This is the load floor of a wheeled carriage, 600 a year. It lies on four parallel steel rails, each 25.4 mm wide, and is welded to them. Measured across from the deck's centre, the rails' centre lines are at -200, -76, +116 and +200 mm. Posts at both ends leave 600 mm along the rails.

It carries up to 30 kg of rope and tools, spread out. Three steel fittings of up to 4 kg each also rest a rounded foot on it. Nobody stands on it.

Rain and grit must fall through, but a 25 mm ball must not. It should stay light, and the outer edges need enough solid metal to weld.

The deck is one S235 sheet, 596 x 400 x 2 mm. That leaves 4 mm in all between the posts, and its long edges end on the centre lines of the outer rails, with 12.7 mm of bearing on each.

The widest open span is 167 mm. With 30 kg spread over the deck, the strands there see roughly 45 MPa, as they run aslant and twist as well as bend. S235 yields at 235 MPa.

A laser cuts 305 diamonds on a 50 x 25 mm pattern, leaving 4 mm strands. Each opening is 41 x 20.5 mm, and the largest ball that passes is about 18 mm. In the meshed field two thirds of the metal is gone.

Cutting the mesh from sheet leaves a solid rim in the same piece, about 15 mm along the sides and 27 mm at the ends. Expanded metal would need a separate frame there. The deck is coated with the carriage.

The part in FreeCAD (millimetres):

```python
"""Deck."""

import math

import FreeCAD as App
import Part
from FreeCAD import Vector

DECK_L = 596
DECK_W = 400
DECK_T = 2
MESH_L, MESH_W, STRAND = 50, 25, 4


def mesh_cells():
    """Rows of diamonds: y, x of the first one, count."""
    columns, rows = int(DECK_L / MESH_L), int(2 * DECK_W / MESH_W) - 3
    return [((row - (rows - 1) / 2) * MESH_W / 2, -(columns - 1 - row % 2) * MESH_L / 2, columns - row % 2) for row in range(rows)]


def diamond():
    size = 1 - STRAND * math.hypot(MESH_L, MESH_W) / (MESH_L * MESH_W)
    return [
        Vector(size * MESH_L / 2, 0, 0),
        Vector(0, size * MESH_W / 2, 0),
        Vector(-size * MESH_L / 2, 0, 0),
        Vector(0, -size * MESH_W / 2, 0),
    ]


points = diamond()
cell = Part.Face(Part.makePolygon(points + points[:1])).extrude(Vector(0, 0, DECK_T))

deck = Part.makeBox(DECK_L, DECK_W, DECK_T, Vector(-DECK_L / 2, -DECK_W / 2, 0))
result = deck.cut([cell.translated(Vector(x + k * MESH_L, y, 0)) for y, x, count in mesh_cells() for k in range(count)])
Part.show(result)
```
